We need the arched rear pillar of a display microscope. It holds the back of the XY stage and a dummy condenser housing over the optical axis.

Datum: that axis, and the top of the foot's deck; y to the back. The deck is 7 mm thick, with screw holes for M5 at (±75, 184) and (±75, 202), reached from below.

The stage rests at (±40, 128.5), height 167, on M4 screws from above. Its base reaches back to y = 139.5 there and is 114 mm wide. With the load at the end of travel, one point takes up to 100 N down and the other up to 50 N up. The stage's top plate sweeps back to y = 162.5, up to height 197.

The housing weighs under 0.5 kg, is 66 mm wide and reaches forward to y = −48. It hangs about 408 mm up on M4 screws at (0, 0) and (0, 60). Stay below 507 mm. 200 a year.

Loads are small, so casting and clearance settle most of the shape. The arch is one sand casting in A356, drawn sideways from its middle plane with 1.2° of draft; 200 a year would not pay for a metal die. The seats are milled afterwards.

Two openings between the legs, formed by a core, avoid a solid block 172 mm wide that would shrink unevenly. The legs narrow upward from 21 mm to about 16 mm. At the deck this leaves about 8 mm of metal on each side of the M5 threads, which are 15 mm deep.

A shelf on the crossbar between the openings reaches forward to the stage. It is about 22 mm thick at the screws, enough for 11 mm of M4 thread in a blind hole, so the seat that is pulled upward holds too. The legs stay about 12 mm behind the sweeping top plate.

The arm ends at y = −54, so it covers the housing. Its top is 436 mm above the deck.

The model, in CadQuery:

```python
"""Pillar; the top of the foot's deck is at z = 93 here, so heights are 93 mm more than in the brief."""

import math

import cadquery as cq

PITCH = {2: 0.4, 2.5: 0.45, 3: 0.5, 4: 0.7, 5: 0.8, 6: 1, 9: 0.5}
DECK = 93
STOCK = 3
NOSE = -54
PILLAR_SIDE = [(173, DECK - STOCK - 1), (216, DECK - STOCK - 1), (212, 290, 200), (133, 526, 62), (NOSE, 529, 6), (NOSE, 498, 6), (113, 504, 48), (175, 295, 160)]
PILLAR_HALF, PILLAR_LEAN, PILLAR_DRAFT = 86, 5.7, 1.2  # the pillar is a casting of its own
PILLAR_WINDOWS = ([(65, DECK - 5), (57, 216, 8)], [(55, 239, 6), (50, 297, 20)])
SHELF_SIDE = [(118, 263), (140, 263), (176, 238), (190, 238), (190, 217), (168, 217), (118, 242, 4)]
PILLAR_SCREWS = [(s * 75, y) for y in (184, 202) for s in (-1, 1)]
LAMP_SCREWS = [(0, y) for y in (0, 60)]
STAGE_Z = 260
STAGE_W = 235
EAR_W, EAR_L = 114, 22
STAGE_SCREWS = [(x, (STAGE_W + EAR_L) / 2) for x in (-40, 40)]


def tapped(screws, d, z, depth, up=1):
    """Threads that begin at height z, drilled three pitches deeper."""
    plan = cq.Workplane("XY", origin=(0, 0, z)).pushPoints(screws)
    thread = plan.circle(d / 2).extrude(up * depth)
    drill = plan.circle((d - PITCH[d]) / 2).extrude(up * (depth + 3 * PITCH[d]))
    return thread.union(drill)


def outline(points):
    """A polygon through (u, v) or (u, v, corner radius)."""
    corners = [p[:2] for p in points]
    shape = cq.Sketch().polygon(corners + corners[:1])
    for u, v, r in (p for p in points if len(p) == 3):
        shape = shape.reset().vertices(cq.selectors.NearestToPointSelector((u, v, 0))).fillet(r)
    return shape.reset()


def both_sides(half):
    return half + [(-p[0], *p[1:]) for p in reversed(half)]


def leaning(half, z, angle):
    """The side face that stands at x = half at height z and leans inward."""
    a = math.radians(angle)
    return cq.Plane(origin=(half, 0, z), xDir=(0, 1, 0), normal=(math.cos(a), 0, math.sin(a)))


def pillar_form():
    """The half of the pillar at x > 0, without its shelf."""
    outside = cq.Workplane(leaning(PILLAR_HALF, DECK, PILLAR_LEAN)).rect(1200, 1200).extrude(100)
    return (
        cq.Workplane("YZ")
        .placeSketch(outline(PILLAR_SIDE))
        .extrude(PILLAR_HALF + 2, taper=PILLAR_DRAFT)
        .cut(outside)
        .faces(">X")
        .edges("not <Z")
        .fillet(4)
    )


def pillar_window(half):
    return (
        cq.Workplane("XZ")
        .workplane(offset=-195)
        .placeSketch(outline(both_sides(half)))
        .extrude(45, both=True)
    )


shelf = cq.Workplane("YZ").placeSketch(outline(SHELF_SIDE[::-1])).extrude(48, taper=PILLAR_DRAFT)

part = pillar_form()
for half in PILLAR_WINDOWS:
    part = part.cut(pillar_window(half))
part = part.union(shelf).mirror("YZ", union=True)

below = cq.Workplane("XY").box(400, 800, 50, centered=(True, True, False)).translate((0, 0, DECK - 50))
ears = cq.Workplane("XY").box(EAR_W, 50, 10, centered=(True, False, False)).translate((0, 100, STAGE_Z))

result = (
    part.cut(below)
    .cut(ears)
    .cut(tapped(PILLAR_SCREWS, 5, DECK, 15))
    .cut(tapped(STAGE_SCREWS, 4, STAGE_Z, 11, up=-1))
    .cut(tapped(LAMP_SCREWS, 4, 496, 16))
)
```
